This conductor takes 577 A, and 12.8 kA in a short circuit, through a porcelain bushing in a transformer's cover.

Heights are from the cover's top.

- Above: an M20 terminal. A sealing cap sits on the porcelain and presses a rubber ring round the conductor from 58 to 64; an M20 nut on the cap pulls the conductor up. Cable nuts follow. For transport another nut ends at 157.
- The porcelain's bore is 22.
- Below: a pocket in the porcelain, open downwards, 41.5 x 29.5 with corners of 6. Its roof is at −35.5, covered by a washer 1 thick, and its mouth at −43.5. The conductor must bear there and not turn when nuts are tightened.
- Under the pocket, a flexible 40 wide is bolted flat by an M12, 20 from the conductor's lower end.
- Hot oil below, weather above.
- 2,400 a year.

The piece is a slim stem with a broad foot. Turned from 40 mm bar, it would lose about 70% of the metal as chips, so it is forged in brass CW617N, then turned, milled and drilled.

The stem is 20 thick and rises 199.5 from the collar to a height of 163, 6 above the transport nut. Its M20 thread starts just above the rubber ring, which so grips a smooth shank. The thread's 245 mm² carry 2.4 A/mm².

The collar is 40 across with two flats 28 apart. It fits the pocket with 1.5 of play and so can't turn; its upper face takes the nut's pull.

Below, a palm 40 wide, 10 thick and 46 high gives the flexible a flat seat. At its 13.5 hole, about 260 mm² remain, more than in the thread.

The model, in CadQuery:

```python
"""LV stem. The top of the collar, which has two flats, is z = 0; under it a palm takes a bar end 40 wide."""

import cadquery as cq

SIDES = (-1, 1)
CLEAR = {4: 4.5, 6: 6.6, 8: 9, 10: 11, 12: 13.5, 16: 18, 20: 21}
SQUEEZED = 0.75  # the gap drawn for the rubber cushion between cover and lower porcelain, as a share of the cushion's free thickness; it really gives only 12%
THIN_SEAL_T = 2
THIN_GAP = THIN_SEAL_T * SQUEEZED
COVER_T = 6
BAR_W = 40
LV_LOWER_H = 36
STEM_CUSHION_T = 1
LV_KEY_AF = 28
LV_KEY_DEPTH = 8
LV_TIP = 163
LV_COLLAR = -COVER_T - THIN_GAP - LV_LOWER_H + LV_KEY_DEPTH - STEM_CUSHION_T
LV_COLLAR_D, LV_COLLAR_H, PALM_T, PALM_H = 40, 10, 10, 46

length, end = LV_TIP - LV_COLLAR, -LV_COLLAR_H - PALM_H
piece = (
    cq.Workplane("XZ")
    .polyline([(0, end), (LV_COLLAR_D / 2, end), (LV_COLLAR_D / 2, 0), (10, 0), (10, length - 1.5), (8.5, length), (0, length)])
    .close()
    .revolve(360, (0, 0, 0), (0, 1, 0))
)
for across, height in ((PALM_T, PALM_H), (LV_KEY_AF, -end)):
    piece = piece.cut(
        cq.Workplane("XY", origin=(0, 0, end))
        .pushPoints([(0, s * (across + LV_COLLAR_D) / 2) for s in SIDES])
        .rect(2 * LV_COLLAR_D, LV_COLLAR_D)
        .extrude(height)
    )
piece = piece.cut(
    cq.Workplane("XZ", origin=(0, 0, end + BAR_W / 2))
    .circle(CLEAR[12] / 2)
    .extrude(PALM_T, both=True)
)

result = piece
```
